- Keeps a strapped-on battery from sliding under a racing quadcopter, and holds it away from what projects there.
- Sits on the flat underside of a plate. Datum: plate centre, x right, y forward.
- Battery: up to 0.23 kg, face up to 80 x 40 mm, pressed on by a strap.
- Screw heads 5.7 mm across and 1.65 mm high project at (±12.5, ±24.5) and (±4.27, ±17.98). All must stay open to a key.
- Key holes of 3.2 mm at (±10, ±10) must stay open too.
- Outside the pad, a tied cable hangs 3.1 mm below the plate.
- Outdoors, -10 to 35 °C.
- One per craft, 400 a year.

The hanging cable decides the thickness: 4 mm keeps the battery 0.9 mm off it and 2.35 mm off the screw heads. Rubber grips the battery's wrapping, and a self-adhesive back needs no screws.

The outline dodges the keys. Its sides are drawn in to a 14.1 mm waist, which passes the key holes with about 0.5 mm to spare. Its corners stop 0.55 mm short of the outer screw heads. The inner heads lie in pairs, so each pair gets one slot 6.4 mm wide, 0.35 mm clear all round. At least 2 mm of rubber is left outside the slots, so that the pad holds together when it is peeled off its backing. A laser cuts it from sheet without a die, slots first.

The model, in build123d:

```python
"""Battery pad. Self-adhesive non-slip rubber, with a slot round each pair of inner screws. The battery's face is at z = 0, the plate's underside at z = 4."""

from math import acos, atan2, cos, degrees, dist, radians, sin
from build123d import *

MOTOR_X, MOTOR_Y = 70, 70  # a square X, 198 across the diagonal
POST_X, POST_Y = 12.5, 24.5
CORNERS = [(1, -1), (1, 1), (-1, 1), (-1, -1)]  # rear right, front right, front left, rear left
ARM_ANGLE = degrees(atan2(MOTOR_Y - POST_Y, MOTOR_X - POST_X))
ROOT_SCREW = 10.5  # from each outer screw in to the inner one, along the arm
RUBBER_T, RUBBER_LOBE_AT, RUBBER_LOBE, RUBBER_WAIST_R, HEAD_ROOM = 4, (7.5, 20.5), 3, 60, 6.4  # keeps the pack off screw heads, leads and ties


def on_arm(u, v, z=0, corner=(1, 1)):
    """The point u along an arm from its outer screw and v across it, toward the craft's nose or tail."""
    c, s = cos(radians(ARM_ANGLE)), sin(radians(ARM_ANGLE))
    return (corner[0] * (POST_X + u * c - v * s), corner[1] * (POST_Y + u * s + v * c), z)


def quarters(x, y):
    return [(i * x, j * y) for i, j in CORNERS]


def hollow(a, b, radius):
    """The hollow arc, outside an anticlockwise outline, that touches the lobes a and b (x, y, r)."""
    span, ra, rb = dist(a[:2], b[:2]), a[2] + radius, b[2] + radius
    turn = atan2(b[1] - a[1], b[0] - a[0]) - acos((ra * ra + span * span - rb * rb) / (2 * ra * span))
    return (a[0] + ra * cos(turn), a[1] + ra * sin(turn), -radius)


def belt(circles):
    """The face inside a belt that runs anticlockwise round the circles (x, y, r); r is negative for a hollow."""
    runs, edges = [], []
    for a, b in zip(circles, circles[1:] + circles[:1]):
        lean = (a[2] - b[2]) / dist(a[:2], b[:2])
        out = atan2(b[1] - a[1], b[0] - a[0]) - acos(lean if abs(lean) < 1 - 1e-9 else round(lean))
        runs.append([Vector(c[0] + c[2] * cos(out), c[1] + c[2] * sin(out)) for c in (a, b)] + [Vector(-sin(out), cos(out))])
    for (_, enter, heading), (leave, arrive, _) in zip(runs[-1:] + runs, runs):
        edges.append(Edge.make_tangent_arc(enter, heading, leave))
        if (arrive - leave).length > 1e-6:
            edges.append(Edge.make_line(leave, arrive))
    return Face(Wire(edges))


ROOT_AT = on_arm(-ROOT_SCREW, 0)[:2]


def rubber_outline():
    lobes = [(x, y, RUBBER_LOBE) for x, y in quarters(*RUBBER_LOBE_AT)]
    right, left = [[a, hollow(a, b, RUBBER_WAIST_R), b] for a, b in (lobes[:2], lobes[2:])]
    with BuildSketch(mode=Mode.PRIVATE) as outline:
        add(belt(right + left))
        with Locations((0, ROOT_AT[1]), (0, -ROOT_AT[1])):
            SlotCenterToCenter(2 * ROOT_AT[0], HEAD_ROOM, mode=Mode.SUBTRACT)
    return outline.face()


with BuildPart() as pad:
    extrude(rubber_outline(), RUBBER_T, dir=(0, 0, 1))

result = pad.part
```
